- Guides a caliper body on a fixed steel pin, and keeps water and grit off the slide.
- Datum: inboard face of the body's ear; distances run toward the wheel.
- Ear: 14 mm counterbore to 2.5 mm, then a 12 mm hole to 24 mm, ending in a 20.5 mm spot face.
- Pin: 8 mm, its tip level with the datum. It has a groove 7 mm in diameter from 32.5 to 34.5 mm. The bracket begins at 37 mm.
- The ear moves up to 3.6 mm toward the bracket and 8.6 mm away from it.
- The pins' pitch and the ears' pitch differ slightly, and the boot must take that up.
- Greased for life; splashes of brake fluid, mud, salt.
- Two per caliper: 60,000 a year.

Bush, bellows and cap are one EPDM moulding, so no joint between them can let water in. EPDM also stands brake fluid. Mineral grease swells it, though, and the bush would then bind on the pin, so the grease must be silicone.

The bush fills the 12 mm hole and grips the pin by 0.1 mm a side: enough to stop rattle, while the rubber yields to pitch error. Four flutes along it hold grease and let air pass between cap and bellows as the pin moves.

A 13.8 mm bead springs out in the counterbore and a 17 mm flange bears on the spot face, so the boot cannot walk through the ear. The closed, dished cap leaves nearly 4 mm for the pin's tip, against 3.6 mm of travel.

Two round folds with 0.8 mm walls close by 4 mm and open by 9 mm. Their lip is 0.3 mm a side smaller than the groove and stays with the pin.

The mould has two halves round a core pin, and the boot is blown off with air.

The model, in FreeCAD:

```python
"""Pin boot. Dished cap, greased bush and bellows in one; its lip sits in the groove of the pin; z = 0 is the inboard face of the ear, and z runs away from the wheel."""

import math

import FreeCAD as App
import Part
from FreeCAD import Vector

SLIDE_D = 8
LIP_SEAT_D = 7
EAR_FRONT = 12
EAR_BORE = 12
EAR_SEAT = 36
BEAD_D, CAP_D, CAP_TIP_D, CAP_H, CAP_DISH, BEAD_SUNK = 14, 11.5, 9.5, 6.5, 1.2, 0.8
BEAD_T, BOOT_FLANGE_T, BOOT_GRIP, BOOT_ROOM, LIP_D, LIP_W, LIP_GRIP = 2.5, 1.2, 0.1, 4, 11, 1.8, 0.3
FLUTES, FLUTE_D = 4, 1.6  # along the bush: they hold grease and vent the cap
FOLDS, FOLD_D, FOLD_BORE, FOLD_WALL, FOLD_GAP = 2, 17, 9, 0.8, 1.1  # the bellows close by 4 and open by 9
AXIS = Vector(0, 0, 1)


def outline(corners):
    """A sketch through corners (u, v) or (u, v, radius)."""
    points = [Vector(corner[0], 0, corner[1]) for corner in corners]
    edges, pen = [], points[0]  # the first corner is always sharp
    for before, point, after, corner in zip(points, points[1:], points[2:] + points[:1], corners[1:]):
        if len(corner) == 3:
            radius = corner[2]
            back, ahead = (before - point).normalize(), (after - point).normalize()
            half = back.getAngle(ahead) / 2
            setback = radius / math.tan(half)
            start, end = point + back * setback, point + ahead * setback
            middle = point + (back + ahead).normalize() * (radius / math.sin(half) - radius)
            edges += [Part.makeLine(pen, start), Part.Arc(start, middle, end).toShape()]
            pen = end
        else:
            edges.append(Part.makeLine(pen, point))
            pen = point
    edges.append(Part.makeLine(pen, points[0]))
    return Part.Face(Part.Wire(edges))


BOOT_SEAT, GRIP_R, FREE_R, GRIP_TOP = EAR_FRONT - EAR_SEAT, SLIDE_D / 2 - BOOT_GRIP, SLIDE_D / 2 + 0.1, -0.5
BUSH_END, FOLD_PITCH, LIP_R = BOOT_SEAT - BOOT_FLANGE_T, 2 * (FOLD_WALL + FOLD_GAP), LIP_SEAT_D / 2 - LIP_GRIP
LIP_TOP = BUSH_END - FOLDS * FOLD_PITCH


def boot_room():
    """The hollow of the boot: cap, fluted bush, bellows and lip"""
    root, crest, tight = FOLD_BORE / 2, FOLD_D / 2 - FOLD_WALL, 0.5
    folds = [corner for z in (BUSH_END - n * FOLD_PITCH - FOLD_GAP - FOLD_WALL for n in range(FOLDS)) for corner in
             ((root, z, tight + FOLD_WALL), (crest, z, tight), (crest, z - FOLD_GAP, tight), (root, z - FOLD_GAP, tight + FOLD_WALL))]
    bush = [(0, BOOT_ROOM), (FREE_R, BOOT_ROOM, 1), (FREE_R, 0), (GRIP_R, GRIP_TOP), (GRIP_R, BUSH_END), (root, BUSH_END)]
    lip = [(FREE_R, LIP_TOP + FOLD_WALL), (LIP_R, LIP_TOP - 0.2), (LIP_R, LIP_TOP - LIP_W), (0, LIP_TOP - LIP_W)]
    room = outline([*bush, *folds[:-1], *lip]).revolve(Vector(), AXIS, 360)
    room = room.rotated(Vector(), AXIS, 45)  # the seam falls in a flute
    flute = Part.makeCylinder(FLUTE_D / 2, -BUSH_END, Vector(-(root - FLUTE_D / 2 - 0.05), 0, BUSH_END))
    flutes = [flute.rotated(Vector(), AXIS, 45 + n * 360 / FLUTES) for n in range(FLUTES)]
    return room.fuse(flutes)


bead, root, crest, tight = BEAD_D / 2 - 0.1, FOLD_BORE / 2 + FOLD_WALL, FOLD_D / 2, 0.5
cap = [(0, CAP_H - CAP_DISH), (1.8, CAP_H - CAP_DISH, 6), (CAP_TIP_D / 2, CAP_H + 0.5, 0.6), (CAP_D / 2, -BEAD_SUNK), (bead, -BEAD_SUNK, 0.6), (bead, -BEAD_T)]
bush = [(EAR_BORE / 2, -BEAD_T), (EAR_BORE / 2, BOOT_SEAT), (crest, BOOT_SEAT), (crest, BUSH_END, tight)]
folds = [corner for z in (BUSH_END - n * FOLD_PITCH for n in range(FOLDS)) for corner in
         ((root, z, tight), (root, z - FOLD_GAP, tight), (crest, z - FOLD_GAP, tight + FOLD_WALL), (crest, z - FOLD_PITCH, tight + FOLD_WALL))]
lip = [(LIP_D / 2, LIP_TOP), (LIP_D / 2, LIP_TOP - LIP_W, tight), (0, LIP_TOP - LIP_W)]

result = outline([*cap, *bush, *folds, *lip]).revolve(Vector(), AXIS, 360).cut(boot_room())
Part.show(result)
```
